Truck mixers pour onto this screen over a pump hopper, and it must hold back lumps over 40 mm. From the hopper's middle, the opening runs from x = −310 to 325 and y = ±474. Two hinge arms, 15 mm thick, are welded on top along x = ±105. Two shoulder screws of 20 mm at (±105, −522) lock it onto 50 mm buffers, and a 3 kN vibrator with a 160 x 70 mm foot takes M10 screws at (±65, 435). A switch begins at y = −503, between x = 206 and 294. Paddles turn 136 mm below, and a fitter's foot may press with 1 kN. We need 25 a year.

Concrete must fall through quickly, so as much of the plate is open as a hand guard allows: 17 rows of 12 round holes, 38 mm wide, give 0.23 m². They lie 50 mm apart in three fields of four columns, so that each hinge arm stands on a whole strip, 22 mm wide, and covers none of them. The bars between them are 12 mm at the narrowest.

A 10 mm S355 plate of 700 x 1,000 mm, cut by laser, makes screen and frame in one, without welded bars. An outer bar is clamped at the arm and propped by the plate's edge, 192 mm away. A foot in its middle gives 3 × 1,000 × 192 / 16 = 36 Nm, over 12 × 10² / 6 = 200 mm³: 180 MPa, half of S355's yield strength. Two rounded ears with 22 mm holes reach out to the locks, and the edge beside them stops 3 mm short of the switch. The end under the vibrator stays whole, but for its M10 threads.

Safety decides the shape of the holes. Slots of 280 x 33 mm would leave 0.29 m² open beside the arms, but they admit a hand, and the paddles are only 136 mm away. ISO 13857 asks for 850 mm behind such a slot, which would fall 714 mm short. Behind round holes of 38 mm it asks for only 120 mm, so the screen guards the paddles with 16 mm to spare, and a fifth of the open area is the price.

The model, in CadQuery:

```python
"""Grate."""

import math
import cadquery as cq

SIDES = (-1, 1)


def grid(u, v, centre=(0, 0)):
    """Four points u by v apart, or two if one of these is 0."""
    return sorted({(centre[0] + a * u / 2, centre[1] + b * v / 2) for a in SIDES for b in SIDES})


CLEAR = {3: 3.2, 5: 5.5, 6: 6.6, 8: 9, 10: 11, 12: 13.5, 16: 17.5, 20: 22, 24: 26}
RAIL_SECTION = (150, 300, 10)
RAIL_Y = 425
FRAME_HALF = RAIL_Y + RAIL_SECTION[0] / 2
HOPPER_LENGTH = 700
HOPPER_HALF = 480
DUMP_PIVOT = (20, 16.2, 22)  # ISO 7379: shoulder, its length, and the M16 thread's
GRATE_T = 10
GRATE_HOLE, GRATE_PITCH, GRATE_ROWS = 38, 50, 17  # round, since a hand would reach the paddles through slots
GRATE_FIELDS = (-210, 0, 210)  # the middles of four columns each, between and beside the hinge arms
GRATE_ARM_X = 105
GRATE_LOCKS = grid(2 * GRATE_ARM_X, 0, (0, -522))
BUFFER_D = 50
VIBRATOR_Y = 435
VIBRATOR_BOLTS = grid(130, 0, (0, VIBRATOR_Y))


def lug(x, y):
    """A round end about (x, y), with tangent flanks that widen towards the plate."""
    r = BUFFER_D / 2
    rise = -HOPPER_HALF - y
    angle = math.atan2(rise, BUFFER_D) - math.acos(r / math.hypot(BUFFER_D, rise))
    u, v = r * math.cos(angle), r * math.sin(angle)
    return (
        cq.Workplane("XY")
        .moveTo(x - BUFFER_D, -HOPPER_HALF)
        .lineTo(x - u, y + v)
        .threePointArc((x, y - r), (x + u, y + v))
        .lineTo(x + BUFFER_D, -HOPPER_HALF)
        .close()
        .extrude(GRATE_T)
    )


plate = (
    cq.Workplane("XY")
    .rect(HOPPER_LENGTH, 2 * FRAME_HALF)
    .extrude(GRATE_T)
    .edges("|Z")
    .fillet(20)
)
for x, y in GRATE_LOCKS:
    plate = plate.union(lug(x, y))

result = (
    plate.faces(">Z")
    .workplane(origin=(0, 0, GRATE_T))
    .pushPoints(GRATE_LOCKS)
    .hole(CLEAR[DUMP_PIVOT[0]])
    .pushPoints([(x + (k - 1.5) * GRATE_PITCH, (row - 9) * GRATE_PITCH) for x in GRATE_FIELDS for k in range(4) for row in range(GRATE_ROWS)])
    .hole(GRATE_HOLE)
    .pushPoints(VIBRATOR_BOLTS)
    .hole(10)
)
```
